A ribbon printer moves its ribbons on by 300 mm at a time with this driven part, against which a rubber-covered roller 200 mm long is sprung with about 145 N; it makes two turns a second at most and must then feed 440 mm/s. Measured from the middle of the nip, ball bearings 20 × 42 × 12 mm, with inner rings 27 mm in outer diameter, sit in side plates whose inner faces are 133 mm to either side; toward the drive follow a 24 mm hole through a wall at 209 to 218.5 mm, with a seal for a 20 mm shaft behind it, and a pulley of 20 mm bore with a 6 mm keyway at 238 to 266 mm. The belt runs at 247.5 mm on a radius of 31.8 mm and brings up to 16 N·m, and 120 pieces are needed a year.

Speed sets the diameter: 440 mm/s at two turns a second is 220 mm a turn, so the barrel is 70 mm. An error of 0.1 mm there shifts each repeat by 300 × 0.1 / 70 = 0.4 mm. Barrel and journals are therefore turned, rough-ground and hard chromed, and only then ground to size in one set-up: 0.02 mm of chrome laid on afterwards would bring the bearing seats from 20.006 to 20.046 mm, and the bearings would not go on.

Roller and shaft are one piece of C45. The overhung belt bends it most: 16 N·m / 31.8 mm = 503 N, times 108.5 mm from the bearing, over 785 mm³, gives 69 MPa. The solid barrel weighs nearly 8 kg, yet reaching full speed in 0.1 s takes only 0.6 N·m.

The barrel is 256 mm long, which covers the rubber roller and clears each plate by 5 mm. Collars of 26 mm bridge that gap and touch only the inner rings. The bearing seats are 20.006 mm; beyond the rear one the shaft drops to 19.98 mm, so its bearing slides on freely. A key seat 22 mm long and 3.5 mm deep drives it.

CAD program (CadQuery, mm):

```python
"""Feed roller. z runs toward the wall, through which the journal reaches its pulley."""

import cadquery as cq

BEARING = {6802: (15, 17.9, 24, 5), 6002: (15, 20.4, 32, 9), 6004: (20, 27, 42, 12), 6005: (25, 32, 47, 12)}  # bore, inner ring, outside, width
SHAFT_FIT = 0.006
FEED_BEARING = 6004
BEARING_W = {number: sizes[3] for number, sizes in BEARING.items()}
SQUARE_KEYS, SQUARE_KEY_L = {14: (5, 3, 2.3), 20: (6, 3.5, 2.8)}, 22  # DIN 6885, by shaft: width, depth in the shaft, depth in the hub
PULLEY_W = 19
PULLEY_HUB = 9
PULLEY_KEY_Z = (PULLEY_W - PULLEY_HUB) / 2
NIP_Y = -209
NIP_IN = 133
FEED_D = 70
FEED_L = 256
FEED_BELT_Y = 48


def shaft(*steps, edge=0.5):
    """A turned piece from steps (diameter, from, to), with both ends chamfered."""
    rim = [p for d, a, b in steps for p in ((d / 2, a), (d / 2, b))]
    profile = [(0, rim[0][1]), *rim, (0, rim[-1][1])]
    body = cq.Workplane("XZ").polyline(profile).close().revolve(360, (0, 0, 0), (0, 1, 0))
    return body.faces("<Z or >Z").edges().chamfer(edge)


def key_seat(d, length, z):
    """The cutter for a round-ended key seat on the -y side of a shaft."""
    w, sunk, _ = SQUARE_KEYS[d]
    return cq.Workplane("XZ", origin=(0, sunk - d / 2, z)).slot2D(length, w, 90).extrude(sunk)


d, seat, end = BEARING[FEED_BEARING][0], NIP_IN + BEARING_W[FEED_BEARING], FEED_BELT_Y + PULLEY_HUB + 1 - NIP_Y
roller = shaft((d + SHAFT_FIT, -seat, -NIP_IN), (26, -NIP_IN, -FEED_L / 2), (FEED_D, -FEED_L / 2, FEED_L / 2), (26, FEED_L / 2, NIP_IN),
               (d + SHAFT_FIT, NIP_IN, seat), (d - 0.02, seat, end), edge=1)  # seats 6004

result = roller.cut(key_seat(d, SQUARE_KEY_L, FEED_BELT_Y - PULLEY_KEY_Z - NIP_Y))  # keyed shaft 20
```
